Contact plate for one end of a row of AA cells in a toy's battery bay. It passes the current to a soldered lead.

Heights are from the bay's floor, on the plate's centre line.
- Cell axis at 7.6 mm. The plate meets the cell's plus pole, or carries a soldered coil spring of 5 mm outside diameter and 0.5 mm wire.
- It goes down into a slot 9 mm wide and 0.5 mm thick at the floor, whose guides end at 11.8 mm. The slot's sides lean out by 0.55° each, so it is 9.23 mm wide there.
- The closed door's inner face is at 15.2 mm. In one of the plate's places a hook of the door, 5 mm wide, lies over the middle of the plate and reaches down to 12.2 mm.
- The floor is 1.55 mm thick, with an opening 3.6 x 1.2 mm under the plate for the lead's connection.
- Lead: 28 AWG. Current: up to 1.1 A.
- It must stay in place when cells are changed.
- 800,000 a year.

At 800,000 a year this is work for a progressive die. Brass C260 conducts, forms and solders well, and nickel plating keeps the contact face from tarnishing.

The plate is 0.5 mm thick to suit the slot. Plain edges 0.04 mm a side wider than the slot at the floor would hold it poorly: the slot's draft uses that up at 4.2 mm, and at 11.8 mm they would have 0.07 mm of play a side. So each edge has two barbs low down, with their tips 2.2 and 3 mm up and 9.14 mm apart across the plate. They bite 0.05 and 0.04 mm a side into the plastic. They slope on the way in, and are square on top against a pull upward. Elsewhere the edges are 9 mm apart, so that only the barbs bite. Two horns, 1.7 mm wide, reach 15 mm up, and leave 5.6 mm between them for the door's hook. With the door shut, the plate can rise only 0.2 mm.

One pressed pip on the cell's axis does both jobs. It stands 0.7 mm high and tapers from 3.8 to 2.4 mm, so it meets a plus pole, or enters the spring's 4 mm bore and centres it for soldering.

A tag 3.2 mm wide goes 4.8 mm down through the floor. Its 1 mm hole lies 3.2 mm down, clear of the plastic, and holds the wire while it is soldered.

CAD program (CadQuery, mm):

```python
"""End contact."""

import cadquery as cq

BAY_DEPTH = 15.2
CONTACT_T, CONTACT_W, CONTACT_H, TAG = 0.5, 9, 11.8, (3.2, 4.8)
CONTACT_R, TAG_HOLE, PIP_D, PIP_H, HORN = 0.7, 1, 2.4, 0.7, 1.7  # a pip meets the cell's plus or centres a spring; two horns reach up to the door
CONTACT_GRIP, BARB_TIPS, BARB_L = 0.07, (2.2, 3), 0.7  # barbs on a plate's edges bite into its slot, low down where its draft has not yet widened it: how far they stand out, heights of their tips, length

half, top = CONTACT_W / 2, BAY_DEPTH - 0.2

# The plate stands on the bay's floor at y = 0
notch = (
    cq.Workplane("XY")
    .box(CONTACT_W - 2 * HORN, top - CONTACT_H, CONTACT_T, centered=(True, False, False))
    .translate((0, CONTACT_H, 0))
)
plate = (
    cq.Workplane("XY")
    .box(CONTACT_W, top, CONTACT_T, centered=(True, False, False))
    .cut(notch)
    .edges("|Z")
    .fillet(CONTACT_R)
)

# An end contact's solder tag goes through the floor
tag = (
    cq.Workplane("XY")
    .box(TAG[0], TAG[1] + CONTACT_R, CONTACT_T, centered=(True, False, False))
    .translate((0, -TAG[1], 0))
    .edges("|Z and <Y")
    .fillet(1.5)
)
plate = plate.union(tag)

for tip in BARB_TIPS:
    for side in (1, -1):
        barb = (
            cq.Workplane("XY")
            .polyline([(side * half, tip - BARB_L), (side * (half + CONTACT_GRIP), tip), (side * half, tip)])
            .close()
            .extrude(CONTACT_T)
        )
        plate = plate.union(barb)

# The pip is pressed out of the plate, hollow behind
pip = (
    cq.Workplane("XY", origin=(0, BAY_DEPTH / 2, 0))
    .circle(PIP_D / 2 + PIP_H)
    .extrude(PIP_H, taper=45)
)
tag_hole = (
    cq.Workplane("XY", origin=(0, TAG[0] / 2 - TAG[1], -1))
    .circle(TAG_HOLE / 2)
    .extrude(2)
)

result = plate.union(pip.translate((0, 0, CONTACT_T))).cut(pip).cut(tag_hole)
```
